A toy racer's wing turns on two of these, one in each strut. Two more join the struts' other ends to the vehicle's sills.

Datum: the plane between strut and wing hub, each of which stands 0.1 mm back from it.
- Strut side: a cross hole 7.8 mm deep, 4.84 mm across with 1.88 mm arms, narrowed to 4.72 mm on two arms. No turning here.
- Hub side: a round 4.9 mm hole, 7.8 mm deep, with 6.2 × 0.8 mm counterbores at both ends. The hub turns here through 224 degrees, by hand.
- The 12 g wing, with its weight up to 18 mm from the pivot, must stay at any angle.
- Hub and strut come apart by hand.
- 240,000 a year.

One end must key and the other must rub. The strut end is a cross, 4.8 mm over its tips with 1.8 mm arms, which reaches 7.8 mm from the datum. The hub end is a hollow shank slit into two halves. They spring from 4.99 mm into the 4.9 mm hole, and their pressure holds the wing. The wing needs 0.012 × 9.81 × 18 = 2.1 N mm over both pins; I expect about 10, still to be tested.

Lips 5.5 mm across keep the hub on, and sloped backs let it be pulled off. The 0.8 mm collar lies on the hub's side, in its counterbore, since the cross hole has none. A solid floor 1 mm thick closes the bore where the cross begins.

Acetal gives lasting spring and steady friction. It is injection moulded with one core pin.

The model, in FreeCAD:

```python
"""Axle pin."""

import math
import FreeCAD as App
import Part
from FreeCAD import Vector

M = 8  # module: hole pitch of the usual pin-and-beam system
PLAY = 0.1  # each face stands this far inside its module
BEAM_T = M - 2 * PLAY
HOLE_D = 4.9  # the system's pin hole
SINK = 0.8
SEAT = BEAM_T / 2 - SINK  # floor of the counterbore from the middle
CATCH = SEAT - 0.1  # a pin's lip springs out this far from the middle of its hole
AXLE_D = 4.8  # the system's cross axle
AXLE_ARM = 1.8
PIN_D, PIN_GRIP = 4.8, 4.99  # the system's friction pin, 0.09 tight: round where it is slit, oval where it isn't, so that it can give
PIN_BORE = 3.1
PIN_LIP_D, PIN_RAMP = 5.5, 35  # the lip's back is a ramp, so that a hand pulls the pin out; lip, collar and slit lie inside the holes
PIN_COLLAR_D = 5.9
PIN_SLIT = (1.2, 6.6)


def turned(*profile):
    """A solid of revolution about z, from (radius, z) corners."""
    points = [Vector(r, 0, z) for r, z in profile]
    face = Part.Face(Part.makePolygon(points + points[:1]))
    return face.revolve(Vector(0, 0, 0), Vector(0, 0, 1), 360)


def cross(diameter, arm):
    """A cross section."""
    r, a = diameter / 2, arm / 2
    end = math.sqrt(r**2 - a**2)
    edges = []
    for turn in (0, 90, 180, 270):
        rotation = App.Rotation(Vector(0, 0, 1), turn)
        p = [rotation.multVec(Vector(x, y, 0)) for x, y in ((end, -a), (r, 0), (end, a), (a, a), (a, end))]
        edges += [
            Part.Arc(p[0], p[1], p[2]).toShape(),
            Part.LineSegment(p[2], p[3]).toShape(),
            Part.LineSegment(p[3], p[4]).toShape(),
        ]
    return Part.Face(Part.Wire(edges))


def slot(length, width):
    """A slot along x, centred, with its overall length."""
    r = width / 2
    x = length / 2 - r
    return Part.Face(Part.Wire([
        Part.LineSegment(Vector(-x, -r, 0), Vector(x, -r, 0)).toShape(),
        Part.Arc(Vector(x, -r, 0), Vector(x + r, 0, 0), Vector(x, r, 0)).toShape(),
        Part.LineSegment(Vector(x, r, 0), Vector(-x, r, 0)).toShape(),
        Part.Arc(Vector(-x, r, 0), Vector(-x - r, 0, 0), Vector(-x, -r, 0)).toShape(),
    ]))


def axle(length):
    tip, half = AXLE_D / 2, length / 2
    bar = cross(AXLE_D, AXLE_ARM).translated(Vector(0, 0, -half)).extrude(Vector(0, 0, length))
    ends = turned((0, -half), (tip - 0.6, -half), (tip + 0.2, 0.8 - half), (tip + 0.2, half - 0.8), (tip - 0.6, half), (0, half))
    return bar.common(ends).removeSplitter()


def pin_end(modules):
    """The collar and a hollow shank up z. Each half has a crescent lip that just fills the hole when the half is bent in; both its flanks are ramps."""
    tip, crest = modules * M - PLAY, HOLE_D / 2
    root, catch, barb = tip - PIN_SLIT[1], (modules - 0.5) * M + CATCH, PIN_LIP_D / 2 - crest
    collar = Part.makeCylinder(PIN_COLLAR_D / 2, SINK)
    oval = slot(PIN_GRIP - 0.02, PIN_D).extrude(Vector(0, 0, root + 0.2))
    shank = turned((0, root - 0.3), (PIN_D / 2 - 0.05, root - 0.3), (PIN_GRIP / 2, root + 0.1), (PIN_GRIP / 2, catch + 0.2), (crest - barb, tip - 0.2), (0, tip - 0.2))
    lip = turned((0, catch), (crest - barb, catch), (crest, catch + barb / math.tan(math.radians(PIN_RAMP))), (crest - barb - 0.05, tip), (0, tip))
    lips = [lip.translated(Vector(x, 0, 0)) for x in (-barb, barb)]
    end = collar.multiFuse([oval, shank] + lips).removeSplitter()

    bore = Part.makeCylinder(PIN_BORE / 2, tip)
    slit = slot(2 * PIN_SLIT[1], PIN_SLIT[0])
    slit.Placement = App.Placement(
        Vector(0, M, tip),
        App.Rotation(Vector(1, 0, 0), 90) * App.Rotation(Vector(0, 0, 1), 90),
    )
    slit = slit.extrude(Vector(0, -2 * M, 0))
    return end.cut(bore).cut(slit).removeSplitter()


part = axle(M + 0.2).translated(Vector(0, 0, 0.3 - M / 2))
part = part.fuse(pin_end(1)).removeSplitter()
part = part.fuse(Part.makeCylinder(PIN_BORE / 2 + 0.2, 1)).removeSplitter()

result = part
Part.show(result)
```
